- Closes the input side of a strain wave reducer in a robot's shoulder, keeps its grease in and carries the outer bearing of its input shaft.
- Datum: the reducer's outer flange face, 90 mm in diameter, with a 52 mm opening and a groove for an O-ring of 62 mm inside diameter.
- Twelve 4.5 mm holes on an 82 mm circle pass through that flange to threads behind it. The nearest lie 15° either side of the belt's centre line.
- Shaft: 10 mm, up to 6,000 rpm. Its bearing, 10 × 19 × 5 mm, starts 4 mm inside the datum and is pressed on the shaft. A 10 × 14 × 3 mm lip seal follows.
- A belt pulley turns 5.5 mm outside the datum; the belt's near edge is 6.25 mm outside it. The belt's strands run about 19 mm either side of its centre line.
- About 300 N of radial load reaches the bearing.
- 1,500 a year.

Everything has to fit in the 5.5 mm under the pulley, so the cap reaches into the reducer. The bearing seat starts 4 mm inside the flange face, and the seal's boss ends 5 mm outside it, 0.5 mm short of the pulley.

It is turned from 6061. The 51.96 mm spigot and the 19 mm bearing seat come from one chucking, because the spigot centres the shaft in the gear. The bearing's ring is pressed on the shaft, so here it slides, with 0.15 mm behind it for heat and tolerances. The seal sits in a 14 mm bore outside it.

The disc is 3 mm thick and 89.5 mm across, and covers the O-ring. Twelve M4 screws clamp cap and reducer together. Their heads reach 0.75 mm past the belt's near edge, but each strand passes between two of them, 4.6 mm from the nearer one before the teeth. Anodising is masked off the fits.

CAD program (CadQuery, mm):

```python
"""Input cap of the shoulder joint, J2. The reducer's outer flange face, the brief's datum, is at z = 8; z points out to the pulley."""

import cadquery as cq

EDGE = 0.3  # broken edge of turned pieces
END_PLAY = 0.15  # behind a sliding outer ring
CLEAR = {4: 4.5}

J2_BELT = (117, 33)  # centre distance, slope
FLANGE = 90
WAVE = 50
M = 4
SCREW_CIRCLE, SCREWS = 82, 12
SCREW_START = J2_BELT[1] + 15  # each strand of the belt runs between two heads
CUP_FLANGE = 8
CAP_TOP = 11
CUP_BEARING = 4
CUP_SEAL = 10
BEARINGS = {"6800": (10, 19, 5)}
SEALS = {"Input": (10, 14, 3)}

_, seat, width = BEARINGS["6800"]
floor, top = CUP_BEARING + width + END_PLAY, CUP_SEAL + SEALS["Input"][2]

nose_r = 26 / 2
spigot_r = (WAVE + 1.96) / 2
flange_r = (FLANGE - 0.5) / 2
boss_r = 28 / 2
seat_r = seat / 2
seal_r = SEALS["Input"][1] / 2

# Points (radius, z) along turned steps, with each standing edge broken
outside = [
    (nose_r - EDGE, CUP_BEARING),
    (nose_r, CUP_BEARING + EDGE),
    (nose_r, 6.5),
    (spigot_r - EDGE, 6.5),
    (spigot_r, 6.5 + EDGE),
    (spigot_r, CUP_FLANGE),
    (flange_r - EDGE, CUP_FLANGE),
    (flange_r, CUP_FLANGE + EDGE),
    (flange_r, CAP_TOP - EDGE),
    (flange_r - EDGE, CAP_TOP),
    (boss_r, CAP_TOP),
    (boss_r, top - EDGE),
    (boss_r - EDGE, top),
]
inside = [
    (seat_r + EDGE, CUP_BEARING),
    (seat_r, CUP_BEARING + EDGE),
    (seat_r, floor),
    (seal_r + EDGE, floor),
    (seal_r, floor + EDGE),
    (seal_r, top - EDGE),
    (seal_r + EDGE, top),
]

result = (
    cq.Workplane("XZ")
    .polyline(outside + inside[::-1])
    .close()
    .revolve(360, (0, 0, 0), (0, 1, 0))
    .copyWorkplane(cq.Workplane("XY", origin=(0, 0, CAP_TOP)))
    .polarArray(SCREW_CIRCLE / 2, SCREW_START, 360, SCREWS)
    .hole(CLEAR[M])
)
```
